On the back of a gripper's piston sits a magnet ring, 38 × 28 × 4 mm, which needs a cap to keep it there. The same cap is the piston's rear stop.

Put zero at the cap's front rim and count rearward. The magnet ends 0.15 mm ahead of zero and is brittle, so it must not carry load. The piston's spigot, 27.85 mm across, comes through the magnet and ends 1.5 mm behind zero. An M6 countersunk screw, head 13.44 mm, comes from behind and clamps the cap to the spigot with about 8 kN. The cylinder's flat end lies at 6.85 mm when the piston is back, and the cap strikes it with up to 790 N; the screw must not. The bore is 40 mm, and air enters from the side through a 10 mm port centred 0.8 mm behind zero. 500 are needed yearly.

The clamp load has to bypass the magnet. A 28 mm recess, 1.5 mm deep, therefore takes the spigot's end on its floor, while the rim stands 0.15 mm off the magnet. At 33 mm the rim covers 2.5 mm of the ring's face, enough to hold it, and leaves 3.5 mm to the bore for air from the port.

The rim is 3.5 mm thick. An 18 mm boss goes on to 6.85 mm and is the stop. It holds the rest of the cap 3.35 mm off the cylinder's end, so air can spread behind the piston at once. The countersink is cut 0.3 mm deeper than flush, so the boss lands and the screw does not. The ring of boss left around it, about 72 mm², bears 790 / 72 = 11 MPa.

That suits 6061-T6, turned from bar and anodised.

CAD program (CadQuery, mm):

```python
"""Magnet cap. Its rim, on z = 0, keeps the magnet on the piston without squeezing it; its boss is the rear stop.

Rearward is toward -z, so the brief's 6.85 mm is z = -6.85.
"""

import cadquery as cq

CHAMFER = 0.5
EDGE = 0.3
M6_CLEAR = 6.6
PISTON_L = 28
PISTON_BODY_L = 17
MAGNET_BORE = 28
MAGNET_W = 4
MAGNET_PLAY = 0.15
CAP_D, CAP_T, CAP_RECESS, CAP_BOSS_D = 33, 3.5, 1.5, 18
CSK_HEAD_D, CSK_SUNK = 13.44, 0.3
CAP_AT = PISTON_BODY_L + MAGNET_W + MAGNET_PLAY
CAP_L = PISTON_L - CAP_AT


def cap_outlines():
    """(radius, z) of the outside from the stop boss to the rim, and of the recess that fits over the magnet's seat."""
    boss, rim, recess = CAP_BOSS_D / 2, CAP_D / 2, MAGNET_BORE / 2
    rear = [(boss - CHAMFER, -CAP_L), (boss, CHAMFER - CAP_L), (boss, -CAP_T), (rim - CHAMFER, -CAP_T), (rim, CHAMFER - CAP_T)]
    return rear, [(recess + EDGE, 0), (recess, -EDGE), (recess, -CAP_RECESS)]


rear, recess = cap_outlines()
cap = (
    cq.Workplane("XZ")
    .polyline([(0, -CAP_L), *rear, (CAP_D / 2, 0), *recess, (0, -CAP_RECESS)])
    .close()
    .revolve(360, (0, 0, 0), (0, 1, 0))
    .faces("<Z")
    .workplane(origin=(0, 0, -CAP_L))
    .cskHole(M6_CLEAR, CSK_HEAD_D + 2 * CSK_SUNK, 90)
)

result = cap
```
